A wafer pod breathes through four thin filter discs in its two-part door. Something must hold each disc, seal its rim and keep it from bulging when air rushes through.

- The disc is 37 mm across and 0.4 mm thick, and tears easily.
- It lies at the bottom of a round seat in the door's upper half, 37.2 mm across and 3 mm deep.
- Behind the disc, the seat's floor has a recess 33 mm across and 0.8 mm deep, from which three 7 mm vents lead into the pod. A 4 mm post in the recess's middle ends level with the seat's floor.
- When the door is closed, the end of a tube on the lower half, with a 33 mm opening, comes level with the seat's mouth.
- Air must pass through most of the 33 mm opening, in both directions.
- The piece must stay in its seat while the upper half is turned over for assembly.
- No glue, no silicone, no loose particles. Washed in water below 60 °C.
- 1,200 a year for one product, and far more for pods sold alone.

The closed door leaves 3 − 0.4 = 2.6 mm between disc and tube. A soft ring that is slightly too high fills that space, clamps the disc's rim and takes up the tolerances of both mouldings. I mould it in TPE, which is free of silicone and suits the quantity.

It is 3 mm high, so closing the door squeezes it by 0.4 mm. Its outside is 37.8 mm for a 37.2 mm seat; those 0.3 mm a side hold it in place when the door's half is turned over. A 0.5 mm chamfer on the leading edge helps it in.

The inside is 33 mm, matching the tube. A cross of two bars, each 1.6 mm wide and as high as the ring, backs the disc against bulging toward the tube. When air rushes the other way, the post and the recess's floor, 0.8 mm behind the disc, stop it. The bars cover about 103 of 855 mm², or 12% of the opening. Ring and cross are one piece, so there is nothing loose to fit.

CAD program (FreeCAD, mm):

```python
"""Filter ring. A soft ring, drawn free; squeezed between the door's halves, it seals the rim of a breather's membrane and backs it with a cross."""

import FreeCAD as App
import Part
from FreeCAD import Vector

EDGE_BREAK = 0.5
SOFT_GRIP = 0.3  # a side
RIB_T = 1.6
FILTER_SEAT_D = 37.2
FILTER_OPEN_D = 33
FILTER_RING_D, FILTER_RING_H = FILTER_SEAT_D + 2 * SOFT_GRIP, 3  # drawn free


def rims(part, radius, *heights):
    """The round edges of that radius at those heights."""
    return [e for e in part.Edges if isinstance(e.Curve, Part.Circle) and abs(e.Curve.Radius - radius) < 0.01 and any(abs(e.Curve.Center.z - z) < 0.01 for z in heights)]


def ring(outside, inside, height):
    return Part.makeCylinder(outside / 2, height).cut(Part.makeCylinder(inside / 2, height))


rib_l = FILTER_OPEN_D + 1
rib_x = Part.makeBox(rib_l, RIB_T, FILTER_RING_H, Vector(-rib_l / 2, -RIB_T / 2, 0))
rib_y = Part.makeBox(RIB_T, rib_l, FILTER_RING_H, Vector(-RIB_T / 2, -rib_l / 2, 0))

clamp = ring(FILTER_RING_D, FILTER_OPEN_D, FILTER_RING_H).multiFuse([rib_x, rib_y]).removeSplitter()
clamp = clamp.makeChamfer(EDGE_BREAK, rims(clamp, FILTER_RING_D / 2, FILTER_RING_H))

result = clamp
Part.show(result)
```
